One cover piece has to serve five places on a toy robot: two make the crown, two the cheeks, one the collar. That is 50,000 a year.

Set the datum at the centre of one bottom corner cell of a 10 mm grid, x across, y along, z up. The neighbours' pins arrive:

- from below, at z = -5: (0, 0) and (0, 40);
- from below, at z = -5: (20, 10) and (20, 30), where the crown uses barbed pins that catch 9 mm in;
- from the side, at x = -5: y = 0 and y = 40, both at z = 10.

Pins are 5.5 mm, reach 9.8 mm in, and want 5.6 mm holes with 6.8 x 0.9 mm recesses. The frame under the crown is 50 mm long. Children should be able to pin blocks to both ends. A child may lift the 2.2 kg robot by its crown, 11 N for each piece. It should look smooth and rounded.

The pins at y = 0 and 40 sit in solid blocks, one cell long, at the two ends. Between them, apart from a boss round each hole at x = 20, is a skin 1.5 mm thick, curved to a 30 mm radius outside. This keeps the ABS light and free of sinks under the visible face. The length is 49.9 mm, to match the frame.

The holes at (0, 0), (0, 40) and in the side are blind, so they don't show. Those at x = 20 break out through the curve, because barbs need an open recess behind their catching face. In the crown these two share the lifting load, 5.5 N each, as long as the pull is right above them. But fingers hook under the edge at x = -5. That tips the piece about its outer edge, 2.5 mm beyond the pins: 11 x 27.5 / 2.5 = 121 N, or 60 N for each barb, and a barb lets go at 45 N. The tube between the crown's halves takes some of this, but only at the front. So before a child lifts the robot by it, each piece of the crown needs a friction pin in its rear corner hole too, (0, 40) in one and (0, 0) in the other; an eye's peg blocks the front one. At 15 N that pin holds 15 x 22.5 = 338 N mm, against the 11 x 27.5 = 303 N mm that tip the piece.

Each end has four holes in an L. Two of them meet the blind holes and stop half a cell deep, since core pins can't cross, so a 9.8 mm pin sticks there after 6 mm, or after 2 mm against a neighbour's pin. More blocks go on the other two, at x = 10 and 20, which take a whole pin. Injection moulding with three slides forms all this in one shot.

The model, in FreeCAD:

```python
"""Curved panel."""

import math

import FreeCAD as App
import Part
from FreeCAD import Vector

P = 10  # pitch
HALF = 4.95  # half a beam's thickness: neighbours stay 0.1 apart
HOLE = 5.6
RECESS, RECESS_DEEP = 6.8, 0.9  # at each mouth, for a pin's collar or barb
REACH = 2 * HALF - RECESS_DEEP  # from a mouth to the face that a barb catches on
SOCKET = 8.4  # outside of a tube round one hole
DRAFT = 0.6
SLOPE = math.tan(math.radians(DRAFT))
PIN_HALF = 9.8
SKIN_R, SKIN = 30, 1.5
SKIN_CENTRE = P + HALF - SKIN_R
PANEL_HOLES = (0, 0), (0, P), (P, 0), (2 * P, 0)
PANEL_FOOT = 2.4 - HALF  # where the round of its lower edges ends
CROWN_LONG = 49.9
X, Y, Z = Vector(1, 0, 0), Vector(0, 1, 0), Vector(0, 0, 1)


def toward(shape, at, way):
    """The shape at a place whose z points that way."""
    return shape.transformed(App.Placement(Vector(*at), App.Rotation(Z, way)).toMatrix())


def span(x0, x1, y0, y1):
    return [Vector(x0, y0, 0), Vector(x1, y0, 0), Vector(x1, y1, 0), Vector(x0, y1, 0)]


def prism(points, start, end):
    """A convex counterclockwise outline, drawn out from one height to another; it narrows on its way."""
    inset = abs(end - start) * SLOPE
    narrow = []
    for before, point, after in zip(points[-1:] + points[:-1], points, points[1:] + points[:1]):
        u, v = (point - before).normalize(), (after - point).normalize()
        narrow.append(point + (Z.cross(u) + Z.cross(v)) * (inset / (1 + u.dot(v))))
    wires = []
    for outline, height in ((points, start), (narrow, end)):
        corners = [point + Z * height for point in outline]
        wires.append(Part.makePolygon(corners + corners[:1]))
    return Part.makeLoft(wires, True, True)


def under_skin(radius, x0, x1, z0, y0, y1):
    """All that lies under a round of the skin, down to z0."""
    def top(x):
        return Vector(x, y0, SKIN_CENTRE + math.sqrt(radius**2 - x**2))

    arc = Part.Arc(top(x0), top(0), top(x1)).toShape()
    rest = Part.makePolygon([top(x1), Vector(x1, y0, z0), Vector(x0, y0, z0), top(x0)])
    return Part.Face(Part.Wire([arc] + rest.Edges)).extrude(Y * (y1 - y0))


def turned(*points):
    """A solid of revolution about z through (radius, z) points."""
    corners = [Vector(r, 0, z) for r, z in points]
    return Part.Face(Part.makePolygon(corners + corners[:1])).revolve(Vector(0, 0, 0), Z, 360)


def bore(deep, far=0, slope=0):
    """A pin hole from its mouth at z = 0 inward along z; far: the length of a second recess behind it."""
    radius = lambda z: HOLE / 2 + slope * (min(deep, P) - z)
    end = [(RECESS / 2, deep), (RECESS / 2 + 0.03 * far, deep + far), (0, deep + far)] if far else [(0, deep)]
    return turned((0, 0), (RECESS / 2 + 0.03, 0), (RECESS / 2, RECESS_DEEP), (radius(RECESS_DEEP), RECESS_DEEP), (radius(deep), deep), *end)


def bores(mouths, way, deep=P):
    """Straight holes, without draft."""
    return [toward(bore(deep), mouth, way) for mouth in mouths]


def sockets(mouths, way, deep=REACH, far=0):
    """Holes with draft."""
    return [toward(bore(deep, far, SLOPE), mouth, way) for mouth in mouths]


def blind(mouths, way, deep=PIN_HALF + 0.1):
    """Holes with draft that end in solid plastic, on a blunt point."""
    radius = lambda z: HOLE / 2 + SLOPE * (deep - z)
    hole = turned((0, 0), (RECESS / 2 + 0.03, 0), (RECESS / 2, RECESS_DEEP), (radius(RECESS_DEEP), RECESS_DEEP), (HOLE / 2, deep), (0, deep + 0.3))
    return [toward(hole, mouth, way) for mouth in mouths]


def scoop_boss(y, block):
    """Round a scoop hole, joined to the end block and the side; it narrows downward."""
    away = math.copysign(1, y - block)
    wires = []
    for z, inset in ((2 * P, 0), (-P, 3 * P * SLOPE)):
        r = (SOCKET + 1) / 2 - inset
        diagonal = r * math.sqrt(0.5)
        first = Vector(2 * P - r, y, z)
        last = Vector(2 * P, y + away * r, z)
        arc = Part.Arc(first, Vector(2 * P - diagonal, y + away * diagonal, z), last).toShape()
        rest = Part.makePolygon([
            last,
            Vector(3 * P - inset, y + away * r, z),
            Vector(3 * P - inset, block + away * inset, z),
            Vector(2 * P - r, block + away * inset, z),
            first,
        ])
        wires.append(Part.Wire([arc] + rest.Edges))
    return Part.makeLoft(wires, True, True)


def panel_side_holes(ends):
    return blind([(-HALF, y, P) for y in ends], X)


def panel_foot_holes(ends):
    return blind([(0, y, -HALF) for y in ends], Z)


def panel_end_holes(y, way):
    """The four holes and the pocket in an end."""
    # The first two end in the foot hole and the side hole, since two core pins can't cross
    mouths = [(x, y, z) for x, z in PANEL_HOLES]
    pocket = [Vector(x, z, 0) for x, z in ((6.2, 4.6), (17.6, 4.6), (17.6, 7.2), (12, 10.6), (6.2, 12.6))]
    pocket = prism(pocket, -y, -y - way.y * 8).rotated(Vector(0, 0, 0), X, 90)
    return [*bores(mouths[:2], way, HALF), *sockets(mouths[2:], way, P + 0.1), pocket]


long = CROWN_LONG

# The cells that have an end block, a scoop hole, and a side hole
last = long - 2 * HALF
blocks, scoops, sides = [0, last], [P, last - P], [0, last]
end = long - HALF

part = under_skin(SKIN_R, -HALF, 2 * P + HALF, -HALF, -HALF, end)
for (x, z), radius in (((25, 2), 4.9), ((25, -5), 2.4), ((-5, -5), 2.4), ((-5, 15), 1.2)):
    corner = Vector(x, (end - HALF) / 2, z)
    lengthwise = [e for e in part.Edges if e.BoundBox.YLength > P]
    edge = min(lengthwise, key=lambda e: (e.CenterOfMass - corner).Length)
    part = part.makeFillet(radius, [edge])

# the room under the skin
room = prism(span(-P, 2 * P + HALF - SKIN, HALF, end - 2 * HALF), -HALF - 0.1, 2 * P)
room = room.common(under_skin(SKIN_R - SKIN, -2 * P, 2 * P + HALF, -P, -P, end + P))
for y, block in zip(scoops, blocks):
    room = room.cut(scoop_boss(y, block))
part = part.cut(room)

part = part.cut([*panel_side_holes(sides), *panel_foot_holes(blocks), *sockets([(2 * P, y, -HALF) for y in scoops], Z, REACH, P)])
part = part.cut([*panel_end_holes(-HALF, Y), *panel_end_holes(end, -Y)])
for y in scoops:  # below each scoop a notch runs down to the rim
    for z in (-HALF - 1, HALF):
        part = part.cut(prism(span(2 * P + HALF - 0.6, 3 * P, y - 1.3, y + 1.3), z, PANEL_FOOT))

result = part.removeSplitter()
Part.show(result)
```
